This piece joins a prosthetic foot to its pylon and holds both adjustments: tilt at the foot and toe-out at the tube.

Measure up from the centre of the foot's dome. The dome has a 25 mm radius; its pyramid has four faces at 14°, is 16 mm across the top, with corners rounded to 20 mm across, and ends at 33.5. It must tilt 7° any way, lock under four M8 set screws as is standard, and lift out with two of them left set. The aluminium tube is 33.9 mm across and its end stands at 35.3. Above, a sliding collar comes down to 68.3 at full stroke, with a rubber lip about 36 mm across hanging 2.8 mm below it.

Toe-off brings 1.5 kN and 160 N m at every step. The tube must turn freely when released, and hold more than 35 N m of twist when locked. Rain, sweat, some salt. 1,000 a year.

Nearly everything here is round about one axis, so it is turned from stainless 420 bar, then milled, slit and hardened to 45 HRC. The hard steel lets the wall round the tube be only 1.5 mm.

At the bottom a spherical seat takes the dome. The body swells to 39 mm where the four slanted set screws pass, for more thread. The pocket is 25 mm square and straight, which gives room for 7° and lets the pyramid slip past two set screws.

The tube stands on a shoulder 16.5 mm above the lower rim, so weight never rests on friction. A 1.5 mm saw slit opens the rear wall, and an M5 screw through a lug draws a 9.5 mm high band shut. I expect it to hold at least 52 N m; this needs a test. The screw stops at 7 N m, or the lug's blends yield.

The top edge ends 1 mm below the collar's lowest point, and its mouth opens to 36.5 mm to take the rubber lip.

The part in FreeCAD (millimetres):

```python
"""Tube clamp, measured up from its lower rim, which stands 18.8 mm above the centre of the foot's dome; the toe points to +x."""

import FreeCAD as App
import Part
from FreeCAD import Vector
from math import cos, radians, sin, sqrt, tan

DOME_R, SEAT_R = 25, 16.5
PYRAMID_W = 16
PYRAMID_SLOPE = 14
PYRAMID_TOP = 33.5
PYRAMID_LAND = 1
POCKET_W = 25
POCKET_R = 7
THROAT_D = 24
SET_SCREW_D = 8
SET_SCREW_AT = 29
TUBE_D = 34
TUBE_SEAT = 16.5  # the shoulder on which the tube stands
CLAMP_H, CLAMP_D, CLAMP_RIM_D, CLAMP_BULGE_D = 48.5, 37, 34.5, 39
CLAMP_CONE, CLAMP_BULGE, CLAMP_WAIST, CLAMP_BLEND = 8, 12.5, 15, 3
BAND_D, BAND_H = 38.5, 9.5
LUG_AT, LUG_W, LUG_BLEND = -21.5, 16, 3
PINCH_D = 5
PINCH_HOLE, PINCH_BORE, PINCH_SEAT = 5.5, 9, LUG_W / 2  # the screw's head lies on the far lug
MOUTH_D, MOUTH_LOW_D, MOUTH_H = 36.5, 35.8, 4  # lead-in, which takes the wiper's lip at full stroke
SLIT_W, SLIT_SAW, SLIT_AT, SLIT_FROM = 1.5, 40, -35, 30  # the saw, and its centre at the slit's end
WIPER_LIP = 2.8
ROOT = 0.4
BREAK = 0.3


def dome_rise(r):
    """Height of the dome over its centre, at radius r."""
    return sqrt(DOME_R**2 - r**2)


PINCH_AT = CLAMP_H - BAND_H / 2
CLAMP_DOME = -dome_rise(SEAT_R)


def pyramid_half(z):
    return PYRAMID_W / 2 - (PYRAMID_TOP - PYRAMID_LAND - z) * tan(radians(PYRAMID_SLOPE))


def rims(shape, *places):
    """The circular edges about z that run through the given (radius, z) places."""
    return [e for e in shape.Edges if isinstance(e.Curve, Part.Circle)
            and any(abs(e.Curve.Radius - r) < 1e-4 and abs(e.Curve.Center.z - z) < 1e-4 for r, z in places)]


def slot(start, end, width, depth):
    """A slot between two centres in the XZ plane, with its depth centred on that plane."""
    along = (end - start).normalize() * (width / 2)
    side = along.cross(Vector(0, 1, 0))
    outline = Part.Wire([
        Part.LineSegment(start + side, end + side).toShape(),
        Part.Arc(end + side, end + along, end - side).toShape(),
        Part.LineSegment(end - side, start - side).toShape(),
        Part.Arc(start - side, start - along, start + side).toShape(),
    ])
    face = Part.Face(outline)
    face.translate(Vector(0, -depth / 2, 0))
    return face.extrude(Vector(0, depth, 0))


def make_pocket():
    box = Part.makeBox(POCKET_W, POCKET_W, CLAMP_H, Vector(-POCKET_W / 2, -POCKET_W / 2, 0))
    return box.makeFillet(POCKET_R, [e for e in box.Edges if e.BoundBox.ZLength > CLAMP_H / 2])


def screw_room():
    """The four slanted holes of a receiver."""
    half, slope = pyramid_half(SET_SCREW_AT), radians(PYRAMID_SLOPE)
    holes = []
    for k in range(4):
        a = radians(90 * k)
        place = Vector(half * cos(a), half * sin(a), CLAMP_DOME + SET_SCREW_AT)
        out = Vector(cos(slope) * cos(a), cos(slope) * sin(a), -sin(slope))
        holes.append(Part.makeCylinder(SET_SCREW_D / 2, DOME_R, place, out))
    return holes


def make_clamp_body():
    """The clamp's section, drawn as (radius, z) and turned about z."""
    bore, low = THROAT_D / 2, CLAMP_H - BAND_H
    seat = (bore, CLAMP_DOME + dome_rise(bore))
    points = [(SEAT_R, 0), (CLAMP_RIM_D / 2, 0), (CLAMP_BULGE_D / 2, CLAMP_CONE), (CLAMP_BULGE_D / 2, CLAMP_BULGE),
              (CLAMP_D / 2, CLAMP_WAIST), (CLAMP_D / 2, low), (BAND_D / 2, low), (BAND_D / 2, CLAMP_H - BREAK),
              (BAND_D / 2 - BREAK, CLAMP_H), (MOUTH_D / 2, CLAMP_H), (MOUTH_LOW_D / 2, CLAMP_H - WIPER_LIP),
              (TUBE_D / 2, CLAMP_H - MOUTH_H), (TUBE_D / 2, TUBE_SEAT), (bore, TUBE_SEAT), seat]
    points = [Vector(r, 0, z) for r, z in points]
    middle = (bore + SEAT_R) / 2
    edges = [Part.LineSegment(p, q).toShape() for p, q in zip(points, points[1:])]
    edges.append(Part.Arc(points[-1], Vector(middle, 0, CLAMP_DOME + dome_rise(middle)), points[0]).toShape())
    body = Part.Face(Part.Wire(edges)).revolve(Vector(0, 0, 0), Vector(0, 0, 1), 360)
    body = body.makeFillet(ROOT, rims(body, (CLAMP_D / 2, low), (TUBE_D / 2, TUBE_SEAT)))
    return body.makeFillet(CLAMP_BLEND, rims(body, (CLAMP_BULGE_D / 2, CLAMP_BULGE), (CLAMP_D / 2, CLAMP_WAIST)))


def band_plan(blend=LUG_BLEND):
    r, half = BAND_D / 2, LUG_W / 2
    end = LUG_AT - BAND_H  # overlong, as the lug's end is rounded later
    centre = Vector(-sqrt((r + blend)**2 - (half + blend)**2), half + blend, 0)
    on_lug = Vector(centre.x, half, 0)
    on_band = centre * (r / (r + blend))
    middle = centre + ((on_lug - centre) + (on_band - centre)).normalize() * blend

    def other(p):
        return Vector(p.x, -p.y, 0)

    corner = Vector(end, half, 0)
    return Part.Face(Part.Wire([
        Part.LineSegment(other(corner), corner).toShape(),
        Part.LineSegment(corner, on_lug).toShape(),
        Part.Arc(on_lug, middle, on_band).toShape(),
        Part.Arc(on_band, Vector(r, 0, 0), other(on_band)).toShape(),
        Part.Arc(other(on_band), other(middle), other(on_lug)).toShape(),
        Part.LineSegment(other(on_lug), other(corner)).toShape(),
    ]))


def make_band():
    plan = band_plan()
    plan.translate(Vector(0, 0, CLAMP_H - BAND_H))
    band = plan.extrude(Vector(0, 0, BAND_H))
    band = band.makeChamfer(BREAK, [e for e in band.Edges if e.CenterOfMass.z > CLAMP_H - BREAK])
    band = band.common(slot(Vector(LUG_AT, 0, PINCH_AT), Vector(-LUG_AT, 0, PINCH_AT), BAND_H, 2 * BAND_D))
    return band.cut(Part.makeCylinder(MOUTH_D / 2, CLAMP_H))


def make_tube_clamp():
    part = make_band().fuse(make_clamp_body()).removeSplitter()
    part = part.cut(make_pocket())
    for hole in screw_room():
        part = part.cut(hole)
    part = part.cut(slot(Vector(SLIT_AT, 0, SLIT_FROM), Vector(SLIT_AT, 0, SLIT_FROM + CLAMP_H), SLIT_SAW, SLIT_W))
    place, out = Vector(LUG_AT, PINCH_SEAT, PINCH_AT), Vector(0, 1, 0)
    part = part.cut(Part.makeCylinder(PINCH_BORE / 2, TUBE_D, place, out))
    part = part.cut(Part.makeCylinder(PINCH_HOLE / 2, PINCH_SEAT, place, -out))
    part = part.cut(Part.makeCylinder(PINCH_D / 2, TUBE_D, place, -out))
    return part.removeSplitter()


result = make_tube_clamp()
Part.show(result)
```
